At a robot's elbow, motor leads and the tool's plug-in lead must be tied clear of the round elbow casting. Distances are radial from the elbow axis; depth is measured behind the seat, along that axis.

- Seat: a flat pad from 111 to 150 mm, 45 mm wide, with two M6 holes at 139 mm, 11 mm either side of centre. The elbow reducer's round flange covers it out to 122 mm.
- Motor leads are tied at 212 mm, 76 mm deep.
- The tool's plug pair lies at 245 mm, and its conduit is tied 84 mm deep.
- The part passes between the two.
- The conduit pulls with up to 100 N as the arm moves.
- Yearly need: 1,500. Dusty, indoors.

Two groups of cables run side by side along the elbow axis, so the natural shape is an angle with its long leg between them. The leg's inner face lies at 220 mm. It is 96 mm long, which leaves 12 mm beyond the deepest tie.

Each edge of the leg has a notch 3 mm deep, from 72 to 88 mm behind the seat, which traps both ties. On straight edges, only friction would keep the conduit's tie from sliding off the end. A tie drawn to 100 N presses on both faces with 200 N; at a friction of 0.2 that holds 2 × 200 × 0.2 = 80 N of the 100 N, and less as the nylon relaxes.

The stay is laser-cut from 4.76 mm S235, bent once and painted. A 5 mm inside radius, about one thickness, bends without cracking.

The width is 44 mm, to match the pad. The weakest section is across the two 6.6 mm screw holes. A 100 N pull along the leg gives 100 × (245 − 139) = 10,600 N mm, over 30.8 × 4.76² / 6 = 116 mm³: 91 MPa. S235 bears that with room for careless hands.

The part in build123d (millimetres):

```python
"""Cable stay. An angle whose long leg, toward -z, takes the cable ties."""

import math
from typing import NamedTuple
from build123d import *

PLATE = 4.76
PITCH = {3: 0.5, 4: 0.7, 5: 0.8, 6: 1, 8: 1.25, 10: 1.5, 12: 1.75, 20: 2.5}
TAP_DRILL = {3: 2.5, 4: 3.3, 5: 4.2, 6: 5, 8: 6.8, 10: 8.5, 12: 10.2, 20: 17.5}
CLEAR = {3: 3.4, 4: 4.5, 5: 5.5, 6: 6.6, 8: 9, 10: 11, 12: 13.5, 20: 22}
CAP_HEAD = {3: (5.5, 2.5), 4: (7, 3), 5: (8.5, 4), 6: (10, 5), 8: (13, 6), 10: (16, 8), 12: (18, 10), 20: (30, 17)}  # ISO 4762: head, key


def grid(xs, ys):
    return [(x, y) for x in xs for y in ys]


def both(v):
    return -v, v


class Holes(NamedTuple):
    """Like holes in one face. kind: plain, tapped or reamed; sunk: a counterbore's diameter and depth; fine: a pitch that isn't coarse; jig: of full size right down to a twist drill's cone."""

    face: Plane
    spots: list
    d: float
    depth: float
    kind: str = "plain"
    blind: bool = False
    sunk: tuple = None
    fine: float = 0
    jig: bool = False

    @property
    def pitch(self):
        return self.fine or PITCH.get(self.d, 0.5)

    @property
    def drilled(self):
        """Depth of the drill's full diameter."""
        spare = {"tapped": 2 * self.pitch, "reamed": 0 if self.jig else 2, "plain": 0}[self.kind]
        return self.depth + spare * self.blind

    @property
    def pilot(self):
        return {"tapped": self.d - self.fine if self.fine else TAP_DRILL.get(self.d), "reamed": self.d - 0.2, "plain": self.d}[self.kind]


def passing(face, spots, size, depth, sunk=0):
    """Clearance holes for cap screws, counterbored so deep."""
    return Holes(face, spots, CLEAR[size], depth, sunk=(math.ceil(CAP_HEAD[size][0] * 1.07), sunk) if sunk else None)


def outline(points, plane=Plane.XY, radius=0):
    """A sketch of one polygon, with rounded corners."""
    turning = sum(a[0] * b[1] - a[1] * b[0] for a, b in zip(points, [*points[1:], points[0]]))
    with BuildSketch(plane) as shape:
        Polygon(*(points if turning > 0 else points[::-1]), align=None)
        if radius:
            fillet(shape.vertices(), radius)
    return shape.sketch


def spun(profile, plane=Plane.XY):
    """A solid of (radius, z) points about the plane's normal."""
    with BuildPart() as solid:
        revolve(outline(profile, Plane.XZ), Axis.Z)
    return plane.location * solid.part


def drill(*patterns):
    for holes in patterns:
        mouth = [(holes.sunk[0] / 2, 0), (holes.sunk[0] / 2, -holes.sunk[1]), (holes.d / 2, -holes.sunk[1])] if holes.sunk else [(holes.d / 2, 0)]
        point = holes.pilot / 2 * math.tan(math.radians(31 if holes.jig else 20))
        foot = [(holes.pilot / 2, -holes.depth), (holes.pilot / 2, -holes.drilled), (0, -holes.drilled - point)] if holes.blind else [(0, -holes.depth)]
        hole = spun([(0, 0), *mouth, (holes.d / 2, -holes.depth), *dict.fromkeys(foot)])
        with Locations(*(holes.face.location * Pos(spot) for spot in holes.spots)):
            add(hole, mode=Mode.SUBTRACT)


STAY_R = 139
STAY_TOP = 220
STAY_LENGTH = 96
STAY_HALF = 22
STAY_BEND = 5
NOTCH_AT, NOTCH_LENGTH, NOTCH_DEPTH = 80, 16, 3  # its middle lies so far behind the seat, between the two ties
STAY_SPOTS = grid([STAY_R], both(11))

with BuildPart() as stay:
    with BuildSketch(Plane.XZ) as side:
        Polygon((STAY_R - 12, 0), (STAY_TOP, 0), (STAY_TOP, -STAY_LENGTH), (STAY_TOP + PLATE, -STAY_LENGTH), (STAY_TOP + PLATE, PLATE), (STAY_R - 12, PLATE), align=None)
        fillet(side.vertices().sort_by_distance((STAY_TOP + PLATE, PLATE, 0))[0], STAY_BEND + PLATE)
        fillet(side.vertices().sort_by_distance((STAY_TOP, 0, 0))[0], STAY_BEND)
    extrude(amount=STAY_HALF, both=True)
    drill(passing(Plane.XY.offset(PLATE), STAY_SPOTS, 6, PLATE))
    with Locations(*[(STAY_TOP + PLATE / 2, y, -NOTCH_AT) for y in both(STAY_HALF)]):  # a notch in each edge keeps the ties from sliding off
        Box(2 * PLATE, 2 * NOTCH_DEPTH, NOTCH_LENGTH, mode=Mode.SUBTRACT)

result = stay.part
```
